On a small rover's legs, each spring strut hangs beside a flat aluminium beam on a ground 6 mm screw. The strut's eye is the cross-drilled end of a 12 mm round bar. It must swing freely with its near side 5.4 mm from the beam's face, so that the strut runs straight down to its lower pin, and it needs 0.2 mm of end play. Something has to fill the rest of that gap. The screw's nut tightens against its own shoulder, so nothing is squeezed. Sand and dust get everywhere; eight pieces are needed a year.

The gap less the end play gives the length: 5.4 - 0.2 = 5.2 mm. A plain ring does the job, because it only keeps the eye from wandering towards the beam and carries none of the strut's push, which goes straight into the screw.

The bore of 6.2 slips over the 6 mm screw. The outside is 12 mm, as wide as the eye. The eye's flank is round and touches the ring along a line, so the full width gives that line some length on both sides of the hole.

The rings are turned from 6061 bar and parted off, eight in one sitting. A 0.3 mm chamfer on both outer edges removes the burr that would otherwise scrape the eye. The parting tool breaks through at the bore and leaves a burr there too, which these chamfers don't reach and which would catch on the screw and the eye; a light turn of a hand countersink at each end of the bore takes it off.

The model, in build123d:

```python
"""Beam spacer."""

from build123d import *

FLOAT = 0.2  # end play of a pivot
BEAM = 65
LINK_T = 4
BUSH_T = 1
LINK_HALF = BEAM / 2 + BUSH_T + FLOAT + LINK_T
EYE_D = 12
STRUT_Y = LINK_HALF + FLOAT + EYE_D / 2
SPACER_LONG = STRUT_Y - EYE_D / 2 - FLOAT - BEAM / 2
BEAM_SPACER = [(6.2, 0), (EYE_D, 0, 0.3), (EYE_D, SPACER_LONG, 0.3), (6.2, SPACER_LONG)]


def pilot_drill(hole):
    """Diameter and full depth of the drill that opens a hole."""
    if hole.kind == "tapped":
        return round(hole.d - hole.pitch + 0.01, 1), hole.depth + 2 * hole.pitch
    if hole.kind == "reamed":
        return round(hole.d - 0.2, 1), hole.depth + 1
    return hole.d, hole.depth


def corners(profile):
    """A profile as (radius, z) points, with its chamfers cut."""
    points = [Vector(row[0] / 2, row[1]) for row in profile]
    out = []
    for k, row in enumerate(profile):
        beside = (points[k - 1], points[(k + 1) % len(points)])
        out += [points[k] + (p - points[k]).normalized() * row[2] for p in beside] if len(row) > 2 else [points[k]]
    return [(p.X, p.Y) for p in out]


def anticlockwise(points):
    turning = sum(a[0] * b[1] - b[0] * a[1] for a, b in zip(points, [*points[1:], points[0]]))
    return list(points) if turning > 0 else list(points)[::-1]


def half_section(profile):
    with BuildSketch(Plane.XZ) as section:
        Polygon(*anticlockwise(corners(profile)), align=None)
    return section.sketch


def drill(some):
    """Cuts holes in the piece that is being built."""
    for hole in some:
        core, deep = pilot_drill(hole)
        rows = [(0, 0), (hole.d, 0)]
        if hole.head:
            wide, low = hole.head
            rows = [(0, 0), (wide, 0), (wide, low), (hole.d, low)] if low else [(0, 0), (wide, 0), (hole.d, (wide - hole.d) / 2)]
        rows.append((hole.d, hole.depth))
        if hole.through or hole.kind == "flat":
            rows.append((0, hole.depth))
        else:
            rows += [(core, hole.depth), (core, deep)] * (deep > hole.depth) + [(0, deep + 0.3 * core)]
        revolve(Plane(hole.at, z_dir=hole.way).location * half_section(rows), Axis(hole.at, hole.way), mode=Mode.SUBTRACT)


profile = BEAM_SPACER
some = ()

with BuildPart() as part:
    revolve(half_section(profile), Axis.Z)
    drill(some)

result = part.part
```
